The housing holds the spindle of a lapping machine upright in an 8 mm steel deck, which has a 130 mm bore and six M6 threads on a 144 mm circle. From the deck's top, in mm, it carries two 32011 taper rollers (55 x 90 x 23) whose outer rings back on to z = -49 and z = -14, a 70 x 90 x 10 lip seal ending at z = 24 under a shaft flange at z = 26, and an M6 grease fitting at z = -34; a tub wall of 164 bore surrounds it above the deck, and a bearing flange comes within 60 of the axis below. For 120 machines a year, the finished spindle is lowered through the bore 11 off centre and then moved across, and a jam pulls sideways at z = -140 with 135 N m / 50 mm / cos 20° = 2,870 N.

The way in decides the barrel: 130 mm less twice 11 mm leaves 108 mm, so I make it 106 mm. That leaves 8 mm of wall round the bearings. In a jam the section under the spigot sees 2,870 N x 135 mm / 56,000 mm³ = 7 MPa, which is little for cast iron.

Sand casting round a core gives flange, barrel and bore in one piece, and 120 a year would not pay for a metal mould. It is then turned all over. Both bearing seats, the spigot and the flange's underside are finish-turned in one holding, the farther seat through the 82 mm neck, so the spindle stands true to the deck.

Between the seats the bore narrows to 82 mm, which gives each outer ring a 4 mm shoulder. The upper seat runs straight on to the top, because the seal has the same 90 mm outside. Grease enters through an M6 hole between the bearings.

The spigot is 5 mm deep, so a lift of 6 mm frees it. The 160 mm flange, 12 mm thick, fits inside the tub's wall.

CAD program (OpenSCAD, mm):

```openscad
// Spindle housing. The origin is on the axis at its lower end, 70 under the deck's top.
// The constants give heights from the bench, where the deck's top is at 380.

$fn = 192;

SLIP = 0.02;  // off the shaft, for a keyed or located seat
ROLLER_GRIP = 0.03;
M6_CLEAR = 6.6;
CASE_H = 376;
CASE_Z = 24;  // height of the feet
CASE_TOP = CASE_Z + CASE_H;
SHEET = 1.5;  // thickness of the cover's sheet
COVER_TOP = CASE_TOP - SHEET;
PILLAR_H = 17;
DECK_TOP = COVER_TOP - SHEET - PILLAR_H;
HOUSING_Z = 310;
HOUSING_TOP = 404;
HOUSING_D = 106;
HOUSING_BORE = 82;
HOUSING_SPIGOT = 130;
HOUSING_SPIGOT_H = 5;
HOUSING_FLANGE_D = 160;
HOUSING_FLANGE = 12;
HOUSING_CIRCLE = [144, 6, 0];  // diameter, count, first angle
GREASE_Z = 346;
ROLLER_D = 90;
CUP_SEAT = ROLLER_D - ROLLER_GRIP;
LOWER_SEAT_Z = 331;
UPPER_SEAT_Z = 366;

edge = 1;           // chamfer on the outside corners
spigot_lead = 0.5;  // lead-in of the spigot
lead = 1;           // lead-in at both mouths of the bore
eps = 0.01;

flange = DECK_TOP + HOUSING_FLANGE;

// Turned outside, with chamfered corners.
module body() {
    r = HOUSING_D / 2;
    spigot_r = (HOUSING_SPIGOT - SLIP) / 2;
    flange_r = HOUSING_FLANGE_D / 2;
    spigot_z = DECK_TOP - HOUSING_SPIGOT_H;

    translate([0, 0, -HOUSING_Z])
        rotate_extrude()
            polygon([
                [0, HOUSING_Z],
                [r - edge, HOUSING_Z],
                [r, HOUSING_Z + edge],
                [r, spigot_z],
                [spigot_r - spigot_lead, spigot_z],
                [spigot_r, spigot_z + spigot_lead],
                [spigot_r, DECK_TOP],
                [flange_r - edge, DECK_TOP],
                [flange_r, DECK_TOP + edge],
                [flange_r, flange - edge],
                [flange_r - edge, flange],
                [r, flange],
                [r, HOUSING_TOP - edge],
                [r - edge, HOUSING_TOP],
                [0, HOUSING_TOP]
            ]);
}

// Stepped through bore, with a lead-in at both mouths.
module bore() {
    seat_r = CUP_SEAT / 2;
    bore_r = HOUSING_BORE / 2;

    translate([0, 0, -HOUSING_Z])
        rotate_extrude()
            polygon([
                [0, HOUSING_Z - eps],
                [seat_r + lead, HOUSING_Z - eps],
                [seat_r + lead, HOUSING_Z],
                [seat_r, HOUSING_Z + lead],
                [seat_r, LOWER_SEAT_Z],
                [bore_r, LOWER_SEAT_Z],
                [bore_r, UPPER_SEAT_Z],
                [seat_r, UPPER_SEAT_Z],
                [seat_r, HOUSING_TOP - lead],
                [seat_r + lead, HOUSING_TOP],
                [seat_r + lead, HOUSING_TOP + eps],
                [0, HOUSING_TOP + eps]
            ]);
}

module flange_holes() {
    for (k = [0 : HOUSING_CIRCLE[1] - 1])
        rotate([0, 0, HOUSING_CIRCLE[2] + 360 * k / HOUSING_CIRCLE[1]])
            translate([HOUSING_CIRCLE[0] / 2, 0, DECK_TOP - HOUSING_Z - eps])
                cylinder(d = M6_CLEAR, h = HOUSING_FLANGE + 2 * eps);
}

module grease_port() {
    translate([HOUSING_D / 4, 0, GREASE_Z - HOUSING_Z])
        rotate([0, 90, 0])
            cylinder(d = 6, h = HOUSING_D / 4 + eps);
}

difference() {
    body();
    bore();  // taper rollers 32011
    flange_holes();
    grease_port();  // grease goes in between the bearings
}
```
